A drone's satellite receiver, which also holds its compass, has to stand clear of the hull and its heavy currents. This part is the stalk, 150 a year. Heights are above the ground line. Its lower end is bonded 12 mm deep in a plastic foot whose top is at 414 mm. Its upper end is bonded 12 mm deep in a small head, stopping at 502 mm. Foot and head will be bored to suit your part; the head's neck is 8 mm outside. The receiver weighs 24 g and the head a few grams more, centred near 510 mm; a rough landing may jolt them sideways at 7 g. A 2.2 mm lead runs up inside, and its plug is fitted afterwards. Rain and rotor wash reach it. The rotors have two blades each and hover at about 1,900 to 2,200 turns a minute, depending on the payload.

The compass rules out steel, and a straight stalk needs no shaping, so I saw it from drawn 7075-T6 tube and anodise it. It is 100 mm long: 12 mm in the foot, 76 mm free and 12 mm in the head.

Stiffness sets the diameter, not the lead. A 2.2 mm lead slides through 3 mm, and a 1 mm wall around that would make a 5 mm tube; mine is 8 mm outside with the same wall, which leaves the lead 6 mm. At that size the stalk still catches little of the rotors' wash.

For the jolt I take 30 g at 7 g, which is 2.1 N acting 96 mm above the foot: 0.2 N m. The section modulus is 34.4 mm³, so the stress is 6 MPa, a small part of what the alloy bears. Strength does not govern, but stiffness does, and there a 5 mm tube falls short. It would give 6.5 N/mm at the receiver, so 30 g would swing at about 74 Hz, and a plastic foot lowers that a little; in hover the blades beat at 63 to 73 Hz, and would shake the receiver and its compass in resonance. The 8 mm tube is five times as stiff, swings at about 168 Hz on a rigid foot, and weighs under 3 g more. The foot is to be bored to match, and I ask the head's designer for a straight neck 10 mm outside, since its present one would be bored away; 10 mm still clears the receiver's screws. The plastic foot and the hull wall under it give too, and with a stiffer tube that counts for more, so tap the first receiver once it is mounted: it must ring above 100 Hz, and if it doesn't, the foot needs a wider sole. The tube has no holes, so both bonds run all the way round.

The part in FreeCAD (millimetres):

```python
"""Mast. It stands on z = 0, its lower end, which is 402 above the ground line."""

import FreeCAD as App
import Part
from FreeCAD import Vector

MAST_FOOT_Z = 414
MAST_D = 8  # 5 would pass the lead, but swing in time with the blades
MAST_WALL = 1
MAST_TOP_Z = 506
MAST_GRIP = 12
MAST_HEAD_L = 16
MAST_L = MAST_TOP_Z - MAST_HEAD_L + MAST_GRIP - (MAST_FOOT_Z - MAST_GRIP)
d = MAST_D
wall = MAST_WALL
length = MAST_L

part = Part.makeCylinder(d / 2, length)
part = part.cut(Part.makeCylinder(d / 2 - wall, length))

result = part
Part.show(result)
```
